- Job: shield the underside of a drone's nose floor, with its screw heads, from spray and rotor wash.
- Datum: the floor's flat underside; x forward from the back of the upright plate, y across from the middle.
- The floor is 2 mm sheet, 210 wide, reaching x 108. It has 3.8 mm holes at x 20 and 72, y ±92, reached from above.
- A tilting camera hangs under the floor. It and its leads need everything ahead of x 66 kept free, 45 to each side.
- The red cover above it is 260 wide at its rim.
- The screw heads stand up to 3 mm below the floor. They are 5.5 across, at x 25 and 71, y ±43.
- It carries only air loads and knocks from grass or stones.
- One per aircraft, 2,000 a year.

This is a light shield with no structural load, so I mould it in PC-ABS with a 2.2 mm wall. The sprue enters near the middle, on a small round pad.

The pan is 250 mm wide, so it reaches past the floor's edges, and 26 mm deep. Its sides slope 10°, which lets it leave the mould easily and gives stones no upright edge to catch.

A notch 94 mm wide, cut back to x 62, leaves the camera its room. The pan becomes a U with two arms beside the camera. The two front screw heads stand in the notch's rear corners, where the pan can't shield them without taking the camera's room, so they must be set in sealant. They also set the notch's width: at 92 mm its rim would pass them by only 0.25 mm, while their screws and the pan's own can together shift 0.35 mm in their holes. At 94 mm it passes them by 1.25 mm.

Four 8 mm posts rise to the floor at the given holes. Their 2.8 mm bores take 3.5 mm tapping screws from above, so the underside has no screw heads and the posts need no inserts. Four low ribs run along the outside, 1.2 mm high.

The pan's rim is open where it reaches past the floor, so rain and spray run in, and without a drain it would hold over half a litre. An 8 mm hole through the bottom of each arm, at x 100, y ±86, lets the water out.

The part in build123d (millimetres):

```python
"""Nose pan."""

import math
from build123d import *

FRONT = -1
REAR = 1
PAN_PLAN = {FRONT: [(-14, -125, 14), (122, -125, 12), (122, -47, 8), (62, -47, 8), (62, 47, 8), (122, 47, 8), (122, 125, 12), (-14, 125, 14)],
            REAR: [(-56, -100, 12), (102, -100, 12), (102, 100, 12), (-56, 100, 12)]}
PAN_DEPTH, PAN_WALL, PAN_RIB, PAN_GATE = {FRONT: 26, REAR: 16}, 2.2, 1.2, (24, 0)
PAN_SCREWS = {FRONT: [(x, y) for x in (20, 72) for y in (-92, 92)], REAR: [(x, y) for x in (20, 62) for y in (-70, 70)]}
PAN_DRAINS, PAN_PANEL, PAN_VENT_X, PAN_VENTS = [(90, -78), (90, 78)], (36, 82, -78, 78, 10), -32, (-64, -36, 36, 64)  # under the tail
CUT = Mode.SUBTRACT
UP = (0, 0, 1)


def tan(degrees):
    return math.tan(math.radians(degrees))


def box(x0, x1, y0, y1, r=0):
    return [(x0, y0, r), (x1, y0, r), (x1, y1, r), (x0, y1, r)]


def rect(w, h, r=0, x=0, y=0):
    return box(x - w / 2, x + w / 2, y - h / 2, y + h / 2, r)


def outline(points, inset=0):
    """A sketch through corners (x, y) or (x, y, radius), drawn inset inside them."""
    if sum(a[0] * b[1] - a[1] * b[0] for a, b in zip(points, points[1:] + points[:1])) < 0:
        points = points[::-1]
    corners = []
    for before, here, after in zip(points[-1:] + points[:-1], points, points[1:] + points[:1]):
        into, out = (Vector(here[:2]) - Vector(before[:2])).normalized(), (Vector(after[:2]) - Vector(here[:2])).normalized()
        turn = math.atan2(into.cross(out).Z, into.dot(out))
        inward = Vector(UP).cross(into + out).normalized()
        tip = Vector(here[:2]) + inward * (inset / math.cos(turn / 2))
        radius = max(here[2] - math.copysign(1, turn) * inset, 0.3) if len(here) > 2 and here[2] else 0
        run = radius * abs(math.tan(turn / 2))
        corners.append([tip - into * run, tip + inward * math.copysign(radius / math.cos(turn / 2) - radius, turn), tip + out * run] if radius else [tip])
    with BuildSketch(mode=Mode.PRIVATE) as sketch:
        with BuildLine():
            for corner, following in zip(corners, corners[1:] + corners[:1]):
                if len(corner) == 3:
                    ThreePointArc(*corner)
                if (following[0] - corner[-1]).length > 1e-6:
                    Line(corner[-1], following[0])
        make_face()
    return sketch.sketch.face()


def level(axis, at):
    """The sketch plane square to an axis; its coordinates are the other two axes in their order."""
    return {"X": Plane.YZ.offset(at), "Y": Plane.XZ.offset(-at), "Z": Plane.XY.offset(at)}[axis]


def pad(outlines, start, stop, draft=0, axis="Z", mode=Mode.ADD, inset=0):
    """Extrudes one outline or several from start to stop; with draft they narrow toward stop."""
    outlines = outlines if isinstance(outlines[0], list) else [outlines]
    way = Vector(*(float(axis == name) for name in "XYZ")) * math.copysign(1, stop - start)
    faces = [level(axis, start) * outline(points, inset) for points in outlines]
    extrude([face if face.normal_at().dot(way) > 0 else -face for face in faces], abs(stop - start), taper=draft, mode=mode)


def rounded_pad(points, start, stop, draft, r, mode=Mode.ADD, inset=0):
    """A pad or pocket whose edges at stop are rounded."""
    with BuildPart(mode=Mode.PRIVATE) as block:
        pad(points, start, stop, draft, inset=inset)
        fillet(block.edges().group_by(Axis.Z)[-1 if stop > start else 0], r)
    add(block.part, mode=mode)


def posts(spots, d, start, stop, draft=0, axis="Z", mode=Mode.ADD):
    """Round bosses or holes from start to stop; with draft they narrow toward stop."""
    way = Vector(*(float(axis == name) for name in "XYZ")) * (stop - start)
    with Locations(*(Plane(level(axis, start).from_local_coords(tuple(spot)), z_dir=way) for spot in spots)):
        if draft:
            Cone(d / 2, d / 2 - way.length * tan(draft), way.length, align=(Align.CENTER, Align.CENTER, Align.MIN), mode=mode)
        else:
            Cylinder(d / 2, way.length, align=(Align.CENTER, Align.CENTER, Align.MIN), mode=mode)


end = FRONT

depth = PAN_DEPTH[end]
with BuildPart() as pan:
    rounded_pad(PAN_PLAN[end], 0, -depth, 10, 3)
    rounded_pad(PAN_PLAN[end], 0, PAN_WALL - depth, 10, 1, mode=CUT, inset=PAN_WALL)
    if end == FRONT:
        pad([rect(96, 1.6, x=58, y=y) for y in (-104, -68, 68, 104)], -depth, -depth - PAN_RIB, 10)
        posts([(100, y) for y in (-86, 86)], 8, -depth, PAN_WALL - depth, mode=CUT)  # a drain in each arm
    else:  # a bead round its panel, a row of vents and a drain in two corners
        pad(box(*PAN_PANEL), -depth, -depth - PAN_RIB, 10)
        pad(box(*PAN_PANEL), -depth - PAN_RIB, -depth, 10, mode=CUT, inset=1.4)
        pad([rect(3, 16, 1.4, PAN_VENT_X, y) for y in PAN_VENTS], -depth, PAN_WALL - depth, mode=CUT)
        posts(PAN_DRAINS, 8, -depth, PAN_WALL - depth, mode=CUT)
    posts([PAN_GATE], 6, -depth, -depth - PAN_RIB, 10)
    posts(PAN_SCREWS[end], 8, PAN_WALL - depth, 0, 1)
    posts(PAN_SCREWS[end], 2.8, 0, PAN_WALL - depth, 0.5, mode=CUT)

result = pan.part
```
